A rack drive on a laser cutter needs a plate that holds its reducer upright and lets the pinion be set into mesh. From the pinion's axis, with y pointing away from the rack, the machine below has four M8 threads at x ±88, y ±50 mm, round a window from x -76 to 76 and y -50 to 56. A jack screw pushes toward the rack at x 0, y 70. The reducer stands on top: 80 mm pilot, 4 mm long, and four M10 threads, 16 mm deep, on a 100 mm circle. A felt oiling wheel hangs below on an M8 stud at x 50.9, y 0, and its 4 mm oil pipe comes down at x 74. Peak force is 2.1 kN along the rack, 32 mm below the plate, with 0.8 kN away from it and 0.7 kN up or down. Make 900 a year.

Backlash depends on how far the pinion stands from the rack, so the plate must slide in y and then stay put. Four slots, 9 mm wide, give the M8 screws 3 mm of travel each way. The jack screw makes the fine setting. After that friction holds: four screws at about 15 kN each resist 4 x 15 x 0.15 = 9 kN, against 2.2 kN from the two level forces together.

The plate is 200 x 140 x 12 mm, large enough to bridge the window and seat a washer on every slot. An 80 mm bore centres the reducer, with a 0.5 mm chamfer to lead the pilot in. The reducer's M10 screws come up from below through 11 mm holes; M10 x 25 screws reach 13 mm into its 16 mm threads.

An M8 thread at x 50.9 holds the felt wheel's stud, and a 12 mm hole beside it passes the oil pipe. I mill the plate from 6061-T6, so that bore, holes and slots keep their positions, and anodise it. It rides on a moving axis, where steel would weigh almost three times as much.

The part in CadQuery (millimetres):

```python
"""Drive plate. Centres the reducer on its pilot; the slots let the jack screw set the mesh."""

import math
import cadquery as cq

PINION_TEETH = 30
FELT_TEETH = 18
PINION_TRAVEL = 200
PINION_R = PINION_TRAVEL / math.tau
FELT_X, OIL_LINE_X = PINION_R * (1 + FELT_TEETH / PINION_TEETH), 74
DRIVE_PLATE = (200, 140, 12)
DRIVE_SLOTS = (88, 50)
REDUCER_PILOT = 80
REDUCER_CIRCLE = 100
CLEARANCE = {3: 3.4, 4: 4.5, 5: 5.5, 6: 6.6, 8: 9, 10: 11, 12: 13.5}


def corners(u, v):
    return [(-u, -v), (u, -v), (u, v), (-u, v)]


def bolt_circle(d):
    return corners(d / math.sqrt(8), d / math.sqrt(8))


length, width, t = DRIVE_PLATE
result = (
    cq.Workplane("XY")
    .box(length, width, t, centered=(True, True, False))
    .edges("|Z")
    .fillet(8)
    .faces(">Z")
    .workplane(origin=(0, 0, t))
    .hole(REDUCER_PILOT)
    .faces(">Z")
    .edges(cq.selectors.RadiusNthSelector(-1))
    .chamfer(0.5)
    .faces(">Z")
    .workplane(origin=(0, 0, t))
    .pushPoints(corners(*DRIVE_SLOTS))
    .slot2D(6 + CLEARANCE[8], CLEARANCE[8], 90)
    .cutThruAll()
    .pushPoints(bolt_circle(REDUCER_CIRCLE))
    .hole(CLEARANCE[10])
    .pushPoints([(FELT_X, 0)])
    .hole(8)
    .pushPoints([(OIL_LINE_X - 2.5, 0)])
    .hole(12)
)
```
